The face of this toy figure glows from a lamp that stays in the neck: no wire may enter the head, which turns all round and pulls off by hand. Above the seat on the body, the neck is a split post 4.8 mm high, sprung to 4.98 across and to be closed to 4.9, with a 0.05 mm bead between 4.2 and 4.5 up; the lamp's tip is 3.7 up and shines straight upward. Headgear needs a stud on top, 4.8 across and 1.7 high, a thumb may press on the crown with 20 N, and we need 30,000 a year.

The light arrives going up and must leave going forward. I make the head of white ABS and let the plastic itself be the reflector: the bore ends in a roof at 45 degrees, which at eye height lies just behind the neck's axis. Two 1.4 mm eye holes, 5.8 mm up, lead out from there. Most of the light is still lost in the bore.

The 4.9 mm bore closes the post by 0.08 mm for friction, and a groove 0.05 mm deep takes the bead. That is shallow enough to strip off the mould's core. One slide forms the eyes and the smile.

A collar 6.7 mm across carries the thumb: 20 N over the ring outside the 5.5 mm lead-in, 11.5 mm², is 1.7 MPa. The stud is hollow, and the 1.0 mm floor under it lets a little glow through.

CAD program (CadQuery, mm):

```python
"""Head."""

from math import cos, radians, sin, tan
import cadquery as cq

STUD_D, STUD_H = 4.8, 1.7
NECK_D = 4.9
PLAY = 0.1
LEAD_IN = 0.3
WALL = 1.1
DRAFT = 1.0
NECK_Z = 30.2
EYE_Z = 36.0
CROWN_Z = 39.8
NECK_H = 4.8
BEAD_UP, BEAD_H, BEAD_RAMP = 4.2, 0.05, 0.1  # the head's groove strips off its core at 2 %
COLLAR_D, COLLAR_H = 6.7, 1.4  # a collar of 6.4 would not fill
STUD_BORE, STUD_BORE_H = 2.9, 3.2
ROOF_Y, ROOF_LOW, ROOF_HIGH = 1.4, NECK_H + 2 * PLAY, 7.1  # a roof at 45 degrees behind the eyes
HEAD_W, HEAD_H, HEAD_R = 10.5, CROWN_Z - NECK_Z, 0.9
EYE_D, EYE_SPAN = 1.4, 3.05
SMILE_R, SMILE_DROP, SMILE_ARC, SMILE_W, SMILE_DEPTH = 2.15, 0.8, 116, 0.35, 0.25
SIDES = (1, -1)


def across(y):
    """The upright plane at that depth, facing forward."""
    return cq.Workplane("XZ", origin=(0, y, 0))


def both(x, y):
    return [(side * x, y) for side in SIDES]


def face_marks():
    """The eye holes and the groove of the smile."""
    eye = EYE_Z - NECK_Z

    def on_smile(r, angle):
        return r * cos(radians(angle)), eye - SMILE_DROP + r * sin(radians(angle))

    inner, outer = SMILE_R - SMILE_W / 2, SMILE_R + SMILE_W / 2
    start, end = 270 - SMILE_ARC / 2, 270 + SMILE_ARC / 2
    eyes = across(-WALL / 2).pushPoints(both(EYE_SPAN / 2, eye)).circle(EYE_D / 2).extrude(HEAD_W)
    smile = (
        across(SMILE_DEPTH - HEAD_W / 2)
        .moveTo(*on_smile(outer, start))
        .threePointArc(on_smile(outer, 270), on_smile(outer, end))
        .tangentArcPoint(on_smile(inner, end), relative=False)
        .threePointArc(on_smile(inner, 270), on_smile(inner, start))
        .tangentArcPoint(on_smile(outer, start), relative=False)
        .close()
        .extrude(HEAD_W / 2)
    )
    return eyes.union(smile)


def neck_bore():
    """The neck post springs out against this bore. Its white roof catches the lamp's beam and throws it out of the eyes."""
    r = NECK_D / 2
    mouth = [(0, 0), (r + LEAD_IN, 0), (r, 1.5 * LEAD_IN)]
    groove = [(r, BEAD_UP), (r + BEAD_H, BEAD_UP + BEAD_RAMP), (r + BEAD_H, BEAD_UP + 3 * BEAD_RAMP), (r, NECK_H)]
    top = [(r - (ROOF_HIGH - NECK_H) * tan(radians(DRAFT)), ROOF_HIGH), (0, ROOF_HIGH)]
    bore = cq.Workplane("XZ").polyline(mouth + groove + top).close().revolve(360, (0, 0, 0), (0, 1, 0))
    roof = (
        cq.Workplane("YZ")
        .polyline([(ROOF_Y, ROOF_LOW), (NECK_D, ROOF_LOW), (NECK_D, ROOF_HIGH), (ROOF_Y + ROOF_LOW - ROOF_HIGH, ROOF_HIGH)])
        .close()
        .extrude(NECK_D, both=True)
    )
    return bore.cut(roof)


def make_head():
    head = (
        cq.Workplane("XY", origin=(0, 0, COLLAR_H))
        .rect(HEAD_W, HEAD_W)
        .extrude(HEAD_H - COLLAR_H, taper=DRAFT / 2)
        .edges()
        .fillet(HEAD_R)
        .union(cq.Workplane("XY").circle(COLLAR_D / 2).extrude(COLLAR_H))
    )
    # Hollow brick stud, whose thin floor lets a glow through
    stud = cq.Workplane("XY", origin=(0, 0, HEAD_H)).circle(STUD_D / 2).extrude(STUD_H)
    bore = cq.Workplane("XY", origin=(0, 0, HEAD_H + STUD_H)).circle(STUD_BORE / 2).extrude(-STUD_BORE_H)
    return (
        head.union(stud.faces(">Z").edges().chamfer(LEAD_IN / 2))
        .cut(bore)
        .cut(neck_bore())
        .cut(face_marks())
    )


result = make_head()
```
